- A plate that lies between two needle bearings, holds a prosthetic foot on its shank, and ends the twist at a stop.
- Datum: the carrier's lower face z = 0, twist axis, toe toward +x.
- Carrier: 72 mm outside, 53 mm bore; twelve M4 threads on radius 32, the first at 15°; two 3 mm dowels on radius 32 at ±90°, standing out 3.5 mm.
- Bearing washers, 35 × 52 × 1 mm, lie on both faces and need them flat and parallel.
- A bush, 38.04 mm outside and 4.7 mm long, is pressed into the middle.
- Stop buffers on the foot: 10 mm diameter at x = 40, z = −2.5, end faces at y = ±16. Contact at 17° of twist.
- A bearing presses like 14.5 kN in walking and 27 kN in a stumble, on a 45 mm circle. Tilting moment 150 and 280 N m.
- Stop torque 45 N m.
- 3 a year.

The needles need a flat, stiff bed, so this is quenched and tempered 42CrMo4 plate. The outline is laser-cut; holes and bore are finished in one set-up, and both faces are ground. Zinc protects the edge.

At 5 mm thick it takes the whole bush. Inside the carrier's bore it overhangs 4 mm to the bearing circle. A load like 14.5 kN is 103 N/mm there, which gives 103 × 4 / 4.17 = 99 MPa, and about 183 MPa in a stumble. That holds for the lower bearing, which presses the plate against the carrier. The upper one presses it away, and there it hangs on the screws, 9.5 mm outside the bearing circle. In a stumble the tilting moment alone gives 4 × 280 / (π × 0.045²) = 176 kN/m, or 176 N/mm, and so up to 176 × 9.5 / 4.17 = 401 MPa. The holes leave 141 mm of the screw circle, as much as the bearing circle has. This is the worst bending, and the steel yields at 650 MPa or more.

Twelve M4 all round hold it flat. The tilting moment pulls the worst screw with 4 × 280 / (12 × 0.064) = 1.5 kN in a stumble, to which the overhang adds prying. The plate hangs 9.5 mm inside the screws, and its edge bears on the carrier only 4 mm outside them. One screw's share of the bearing circle is 11.8 mm and pulls with 176 × 11.8 = 2.1 kN, so the screw takes up to 2.1 × (1 + 9.5 / 4) = 7 kN. The screws must therefore be of class 12.9, with a proof load of 8.5 kN; class 8.8 has 5.1 kN, which is too little.

The stop is a tab of the same plate, out to x = 48, so it needs no fastening. Its flanks taper by 20°: they touch a buffer's edge at 17° and lie flat on it 3° later. At 45 N m the buffer pushes with 1.1 kN, about 65 MPa at the tab's root.

The model, in build123d:

```python
"""Bearing retainer. Screwed flat on the carrier all round, it lies between the two needle cages and holds the foot on; its tab is the hard stop of the twist. Here z = 0 is its own lower face; the carrier's lower face, the brief's datum, is at z = 5."""

import math
from build123d import *

CLEAR = {2.5: 2.9, 3: 3.4, 4: 4.5, 5: 5.5, 6: 6.6}
TOP_DOWEL_D = 3
BUSH_D = 38
CARRIER_D = 72
CARRIER_STEP_D = 59
RETAINER_T = 5
RETAINER_SCREW_R = 32
RETAINER_SCREW_COUNT = 12
TAB_R = 48
TAB_TIP = 3
TAB_TAPER = 20
TAB_BLEND = 1.5
SLIP = 0.02  # the dowel holes are this much wider than the dowels, for a located slip fit


def polar(radius, angles):
    return [(radius * math.cos(math.radians(a)), radius * math.sin(math.radians(a))) for a in angles]


QUARTERS = (0, 90, 180, 270)
RETAINER_SCREWS = polar(RETAINER_SCREW_R, [360 * (k + 0.5) / RETAINER_SCREW_COUNT for k in range(RETAINER_SCREW_COUNT)])
RETAINER_DOWELS = polar(RETAINER_SCREW_R, QUARTERS[1::2])


def retainer_outline():
    root = TAB_TIP / 2 + TAB_R * math.tan(math.radians(TAB_TAPER))
    with BuildSketch() as outline:
        Circle(CARRIER_D / 2)
        Polygon((0, -root), (TAB_R, -TAB_TIP / 2), (TAB_R, TAB_TIP / 2), (0, root), align=None)
        fillet([v for v in outline.vertices() if v.X > CARRIER_STEP_D / 2], TAB_BLEND)
    return outline.sketch


outline = retainer_outline()
with BuildPart() as retainer:
    with BuildSketch():
        add(outline)
        for places, d in (([(0, 0)], BUSH_D), (RETAINER_SCREWS, CLEAR[4]), (RETAINER_DOWELS, TOP_DOWEL_D + SLIP)):
            with Locations(places):
                Circle(d / 2, mode=Mode.SUBTRACT)
    extrude(amount=RETAINER_T)

result = retainer.part
```
